Design the right wall of a robot's torso. It ties shoulder, floor and shelf together, and a battery must slide out behind it. Its outer face is 142 mm from the robot's middle. Heights count from the floor's underside, lengths from the shoulder axis, forward positive.

- Floor and shelf: M3 threads at heights 3 and 133 mm, at 0 and ±40 mm.
- Battery against the wall's inner face: 128 long, 76 wide, heights 6 to 120 mm. It leaves backward. Three M3 screws at height 27 mm, at 0 and ±36 mm.
- Shoulder mount outside: M4 screws at ±55 mm, heights 195, 227 and 257 mm, and one at 0, height 195 mm. It brings 600 N upward and 57 N m.
- Cross tube, 128 mm in diameter, centred at height 309 mm.
- Front and back walls, 3 mm thick, lap over corners at 30° to them. M4 screws, on their outer faces at ±89.5 mm and 108 mm from the middle, at heights 14, 76, 138, 200 and 260 mm; at the back only the upper three.
- 20 a year.

Lifting load, shoulder torque and battery all meet in this wall, yet each alone is light: 600 N over seven screws is 86 N each. A 3 mm sheet of 5052, laser-cut and bent twice by 60°, does it. The bent wings give the front and back walls something to lap over.

The rear wing would block the battery. Below height 128 mm it is cut away, and the sheet stays flat to 76 mm behind the axis. That leaves a post 18.5 mm wide behind the battery window. Cutting at the bend would have left about 5 mm. A 3 mm gap separates the post from the bend above it. The window's top edge lies 17 mm below this gap, at height 108 mm, so that the neck between gap and window is as wide as the post. With the edge 15 mm higher, the post would hang by 7 mm of sheet.

The window is 115 × 73 mm and saves about 67 g. A slot, an open notch at the top and ten 21 mm holes in the wings lighten the rest. The strips beside the window stay whole: a 3.4 mm hole at 61 mm would end 0.4 mm from the front bend, which would pull it oval. The sheet is too thin for good M4 threads, so fifteen holes of 5.4 mm take self-clinching nuts.

The part in OpenSCAD (millimetres):

```openscad
// Right side plate. The floor's underside, from which heights count, is at z = 968.

$fn = 96;
eps = 0.01;

CLEARANCE_M3 = 3.4;
COUNTERSINK_M3 = 6.9;
CLINCH_HOLE_M4 = 5.4;  // for self-clinching nuts
TORSO_BOTTOM = 968;
TORSO_TOP = 1237;
TORSO_FRONT = 111;
TORSO_SIDE = 142;
CHEST_HALF = 71;
CHEST_T = 3;
SIDE_T = 3;
DECK_T = 6;
SKIRT = 2;
WING_ANGLE = 30;
CHEST_WING = 50;
WING_LAP = 14;
SHELF_Z = [1098, 1160];
WING_HOLES_Z = [994:34:1209];
WING_HOLE_D = 21;
WING_HOLE_AT = 64;
LAP_SCREWS_Z = [982, 1044, 1106, 1168, 1228];
BATTERY_WINDOW = [57.5, 1003, 1076];  // the window ends so low that the post's neck is as wide as the post
SIDE_SLOT = [52, 1122, 1144];
BATTERY_SCREWS = [for (x = [-36, 0, 36]) [x, 995]];
SHOULDER_Z = 1277;
TUBE_D = 128;
// both rear corners are open, from this y outward and up to this z, for the packs to slide out
BATTERY_BAY = [60, 1096];
BAY_TAB = 76;
BAY_RELIEF = 3;

function polar(r, angle) = [r * cos(angle), r * sin(angle)];
function unit(v) = v / norm(v);
function xy(p) = [p[0], p[1]];

// The points of a corner at p, between the directions a and b, rounded with radius r.
function rounded(p, a, b, r, steps = 16) =
    let (
        half = acos(a * b) / 2,
        start = p + a * r / tan(half),
        end = p + b * r / tan(half),
        centre = p + unit(a + b) * r / sin(half),
        v = start - centre,
        turn = (180 - 2 * half) * sign(cross(v, end - centre))
    )
    [
        start,
        for (i = [1:steps - 1])
            let (t = turn * i / steps)
            centre + [v[0] * cos(t) - v[1] * sin(t), v[0] * sin(t) + v[1] * cos(t)],
        end
    ];

// A polygon's points; a third number rounds that corner.
function outline(corners) =
    let (n = len(corners))
    [
        for (k = [0:n - 1])
            let (
                p = xy(corners[k]),
                a = unit(xy(corners[(k + n - 1) % n]) - p),
                b = unit(xy(corners[(k + 1) % n]) - p)
            )
            each len(corners[k]) < 3 ? [p] : rounded(p, a, b, corners[k][2])
    ];

module window(x0, x1, y0, y1, r) {
    polygon(outline([[x0, y0, r], [x1, y0, r], [x1, y1, r], [x0, y1, r]]));
}

WING_WAY = polar(1, 90 + WING_ANGLE);
WING_OUT = polar(1, WING_ANGLE);
CHEST_CORNER = [TORSO_FRONT, CHEST_HALF];

// A point of the slanted corner, measured from the chest's bend and inward from its face.
function on_wing(along, depth = 0) = CHEST_CORNER + WING_WAY * along - WING_OUT * depth;

function wing_meets(depth, y) =
    [on_wing((y - on_wing(0, depth)[1]) / WING_WAY[1], depth)[0], y];

function flip(p) = [-p[0], p[1]];
function bend(p, r) = [p[0], p[1], r];

DECK_Z = [TORSO_BOTTOM, SHELF_Z[0]];
SIDE_SCREWS = [for (z = DECK_Z, x = [-40, 0, 40]) [x, z + DECK_T / 2]];
MOUNT_SCREWS = [
    for (x = [-55, 55], z = [-52, -82, -114]) [x, SHOULDER_Z + z],
    [0, SHOULDER_Z - 114]
];

// Extrudes a sketch, drawn in x and z, through the side sheet.
module through_side(over = 0) {
    translate([0, TORSO_SIDE + over, 0])
        rotate([90, 0, 0])
            linear_extrude(SIDE_T + 2 * over)
                children();
}

// Places on the side's outer face, looking outward.
module on_side(points) {
    for (p = points)
        translate([p[0], TORSO_SIDE, p[1]])
            rotate([-90, 0, 0])
                children();
}

// A place on the wing, looking outward; x chooses the front or rear corner.
module at_wing(along, depth, z, x = 1) {
    p = on_wing(along, depth);
    mirror([x < 0 ? 1 : 0, 0, 0])
        translate([p[0], p[1], z])
            rotate([0, 90, WING_ANGLE])
                children();
}

// Clearance hole with countersink, down from the face.
module clear_m3() {
    depth = (COUNTERSINK_M3 - CLEARANCE_M3) / 2;
    translate([0, 0, -SIDE_T - 1])
        cylinder(d = CLEARANCE_M3, h = SIDE_T + 1 + eps);
    translate([0, 0, -depth])
        cylinder(d1 = CLEARANCE_M3, d2 = COUNTERSINK_M3 + 2 * eps, h = depth + eps);
}

// Hole in a sheet for a self-clinching nut.
module clinch_m4() {
    translate([0, 0, -SIDE_T - eps])
        cylinder(d = CLINCH_HOLE_M4, h = SIDE_T + 2 * eps);
}

// The section of the bent sheet; bends have an inner radius of its thickness.
module strip() {
    tip = on_wing(CHEST_WING - WING_LAP, CHEST_T);
    corner = wing_meets(CHEST_T, TORSO_SIDE);
    inner_tip = on_wing(CHEST_WING - WING_LAP, CHEST_T + SIDE_T);
    inner_corner = wing_meets(CHEST_T + SIDE_T, TORSO_SIDE - SIDE_T);
    polygon(outline([
        tip,
        bend(corner, 2 * SIDE_T),
        bend(flip(corner), 2 * SIDE_T),
        flip(tip),
        flip(inner_tip),
        bend(flip(inner_corner), SIDE_T),
        bend(inner_corner, SIDE_T),
        inner_tip
    ]));
}

// The left one. Beside the pack's bay its rear edge is not bent but stays flat, as a post.
module side_plate() {
    bottom = TORSO_BOTTOM - SKIRT;
    roof = BATTERY_BAY[1];
    post = 4 - wing_meets(CHEST_T, TORSO_SIDE)[0];

    difference() {
        union() {
            difference() {
                translate([0, 0, bottom])
                    linear_extrude(TORSO_TOP - bottom)
                        strip();
                translate([-TORSO_FRONT, 0, bottom - 1])
                    cube([post + TORSO_FRONT, TORSO_SIDE + 1, roof - bottom + 1]);
            }
            through_side()
                polygon(outline([
                    [post + 1, bottom],
                    [post + 1, roof - BAY_RELIEF],
                    [-BAY_TAB, roof - BAY_RELIEF, 4],
                    [-BAY_TAB, bottom, 4]
                ]));
        }

        for (w = [BATTERY_WINDOW, SIDE_SLOT, [40, 1170, TORSO_TOP + 10]])
            through_side(eps)
                window(-w[0], w[0], w[1], w[2], 4);
        through_side(eps)
            translate([0, SHOULDER_Z])
                circle(d = TUBE_D + 1, $fn = 256);

        for (x = [-1, 1], z = WING_HOLES_Z)
            if (x > 0 || z > roof + WING_HOLE_D)
                at_wing(WING_HOLE_AT, 0, z, x)
                    cylinder(d = WING_HOLE_D, h = 16, center = true);

        on_side(concat(SIDE_SCREWS, BATTERY_SCREWS))
            clear_m3();

        // The rear laps begin over the packs' bays.
        for (x = [-1, 1], z = LAP_SCREWS_Z)
            if (x > 0 || z > roof)
                at_wing(CHEST_WING - WING_LAP / 2, CHEST_T, z, x)
                    clinch_m4();
        on_side(MOUNT_SCREWS)
            clinch_m4();
    }
}

mirror([0, 1, 0])
    side_plate();
```
